A safety laser scanner hangs head down through a cut-out in a steel shelf. Design what holds it there. Take the scanner's upright axis as x = y = 0 and its lowest point as z = 0.

- Scanner: 1.2 kg, flat back at y 54. Four M5 threads, 9 mm deep, at x ±30 and z 92 and 114. Two round sockets, 14 mm across, leave the back at z 136.
- Shelf: top face at z 63, starting at y 55 behind the scanner. M5 nuts are fixed in it at x ±16, y 78.
- The scan plane must be adjustable in height by at least 1 mm each way, and sideways in tilt by about 1 degree. It should sag by no more than 5 mm at 4 m distance.
- The robot drives over door sills; indoors.
- Two scanners per robot, 800 brackets a year.

An angle does it: one leg behind the scanner, one foot on the shelf. The scanner's weight acts 55 mm in front of the upright, which makes 0.65 N m. In 3 mm sheet, 80 mm wide, that tilts the scanner by about 0.001 rad, or 4 mm at 4 m. With 2 mm sheet it would be more than three times as much.

The upright ends at z 124, so it stays 5 mm under the sockets. Its four holes are upright slots of 8.5 x 5.5 mm. They give 1.75 mm up or down, and a little over 1 degree of sideways tilt before the screws touch the slots' flanks. Tilt fore and aft rests on the bend's angle; correcting it takes a shim under the foot.

The foot has two 6.6 mm holes for the M5 screws, which leaves some play to turn the scanner into line. It is laser-cut from DC01, bent once, tumbled and zinc plated.

CAD program (build123d, mm):

```python
"""Scanner bracket."""

import math
from build123d import *

SIDES = (1, -1)
CLEAR = {3: 3.4, 4: 4.5, 5: 5.5, 6: 6.6, 8: 9}  # ISO 273, medium
SHEET = 3
SHELF_Z = 214
SHELF_TOP = SHELF_Z + SHEET
SCANNER_Z = 154
SCANNER_BACK = 54
SCANNER_HOLES = [(x, z) for x in (-30, 30) for z in (92, 114)]  # assumed
BRACKET_FEET = [(s * 16, SCANNER_BACK + 24) for s in SIDES]


def round_off(sketch, point, radius):
    fillet(sketch.vertices().sort_by_distance((*point, 0))[0], radius)


def bent_strip(line, thickness):
    """The section of a sheet folded along a middle line, with an inside radius of one thickness."""
    points = [Vector(p) for p in line]
    ways = [(b - a).normalized() for a, b in zip(points, points[1:])]
    pairs = list(zip(ways[:1] + ways, ways + ways[-1:]))
    mitres = [Vector(-a.Y - b.Y, a.X + b.X) * (thickness / 2 / (1 + a.dot(b))) for a, b in pairs]
    with BuildSketch() as strip:
        Polygon(*[p - m for p, m in zip(points, mitres)], *[p + m for p, m in zip(points, mitres)][::-1], align=None)
        for p, m, (a, b) in list(zip(points, mitres, pairs))[1:-1]:
            inward = m * math.copysign(1, a.cross(b).Z)
            round_off(strip, tuple(p + inward)[:2], thickness)
            round_off(strip, tuple(p - inward)[:2], 2 * thickness)
    return strip.sketch


def bore(points, z, diameter, reach=8):
    """Upright holes that reach so far up and down from a height."""
    with Locations(*[(x, y, z) for x, y in points]):
        Cylinder(diameter / 2, 2 * reach, mode=Mode.SUBTRACT)


upright, foot = SCANNER_BACK + SHEET / 2, SHELF_TOP - SCANNER_Z + SHEET / 2
with BuildPart() as bracket:
    with BuildSketch(Plane.YZ):
        add(bent_strip([(upright, SCANNER_HOLES[-1][1] + 10), (upright, foot), (BRACKET_FEET[0][1] + 11, foot)], SHEET))
    extrude(amount=40, both=True)
    bore(BRACKET_FEET, foot, CLEAR[6])
    with BuildSketch(Plane.XZ.offset(-upright)), Locations(*SCANNER_HOLES):
        SlotOverall(CLEAR[5] + 3, CLEAR[5], rotation=90)  # for levelling the scan plane
    extrude(amount=SHEET, both=True, mode=Mode.SUBTRACT)

result = bracket.part
```
